A small X-ray shutter has a drum turning in a brass block. I need the lid that closes the block's open side, stops stray rays and holds two sensors. Tube voltage is 20 kV.

Datum: the drum's axis on the block's open face. The block's face is 52 mm wide and reaches from z -23 to 25, with 2 mm corners. It has M3 threads at y ±20, z -17 and 19.

The drum's face lies 3 mm behind the datum. A magnet in it circles at 12 mm radius and stops at two places: y -8.5, z -8.5 when shut, and y 8.5, z -8.5 when open. At each place an M5 threaded sensor looks at it. The sensor has 4.5 mm of thread under its collar and should end 1.5 mm from the drum.

When the shutter is shut, fluorescent light from a reference sample comes out of the drum at y 0, z 8 through a 4 mm hole and must reach a counter outside. The sample lies 7 mm behind the drum's face. The counter is a 40 mm tube along y at z 16, and its side stands 6 mm in front of the datum. 40 a year.

The sensors decide the thickness. Each screws in until its collar stops on the lid, 4.5 mm above its tip. With a 3 mm lid the tip stands 1.5 mm inside, and the drum is 3 mm away, so the gap is 1.5 mm with nothing to adjust.

Brass C260 sheet, 3 mm thick, also absorbs 20 kV rays practically completely. It is laser cut to the block's own outline, 52 x 48 mm with 2 mm corners, and tapped.

The two M5 threads have nearly four turns, enough for a sensor of a few grams. They sit at (±8.5, -8.5), where the magnet stops.

A 6 mm hole at z 8 lets the reference sample's glow out. It is 2 mm wider than the drum's port. The glow spreads, and at the lid's outer face, 13 mm from the sample, the light from the sample's middle alone is 4 x 13 / 7 = 7.4 mm wide. So the hole trims its rim, but stays filled if it sits a few tenths off.

Four 3.4 mm holes take the M3 screws. These need button heads, 1.65 mm high, which leave 1.35 mm to the counter. Cap heads are 3 mm high and would touch it.

CAD program (CadQuery, mm):

```python
"""Shutter cover. X runs along the drum's axis, out of the block, whose open face (the datum) lies at x = 10."""

import math
import cadquery as cq

CLEARANCE = {3: 3.4, 4: 4.5, 5: 5.5, 6: 6.6, 8: 9}
BLOCK_TO = 10
BLOCK_W = 52
BLOCK_LOW = -23
BLOCK_HIGH = 25
SIDE_PORT_Z = 8
PIN_R = 12
SHUTTER_TURN = 90
SHUTTER_COVER_T = 3
MAGNET_ANGLE = 225
SENSOR_M = 5

SHUTTER_COVER_SCREWS = [(y, z) for y in (-20, 20) for z in (BLOCK_LOW + 6, BLOCK_HIGH - 6)]
SENSOR_SPOTS = [(PIN_R * math.cos(math.radians(a)), PIN_R * math.sin(math.radians(a))) for a in (MAGNET_ANGLE, MAGNET_ANGLE + SHUTTER_TURN)]  # shut, open

cover = (
    cq.Workplane("YZ", origin=(BLOCK_TO, 0, 0))
    .center(0, (BLOCK_LOW + BLOCK_HIGH) / 2)
    .rect(BLOCK_W, BLOCK_HIGH - BLOCK_LOW)
    .extrude(SHUTTER_COVER_T)
    .edges("|X")
    .fillet(2)
    .copyWorkplane(cq.Workplane("YZ", origin=(BLOCK_TO + SHUTTER_COVER_T, 0, 0)))
    .pushPoints(SHUTTER_COVER_SCREWS)
    .hole(CLEARANCE[3])
    .pushPoints(SENSOR_SPOTS)
    .hole(SENSOR_M)  # a thread has its major diameter
    .pushPoints([(0, SIDE_PORT_Z)])
    .hole(6)
)

result = cover
```
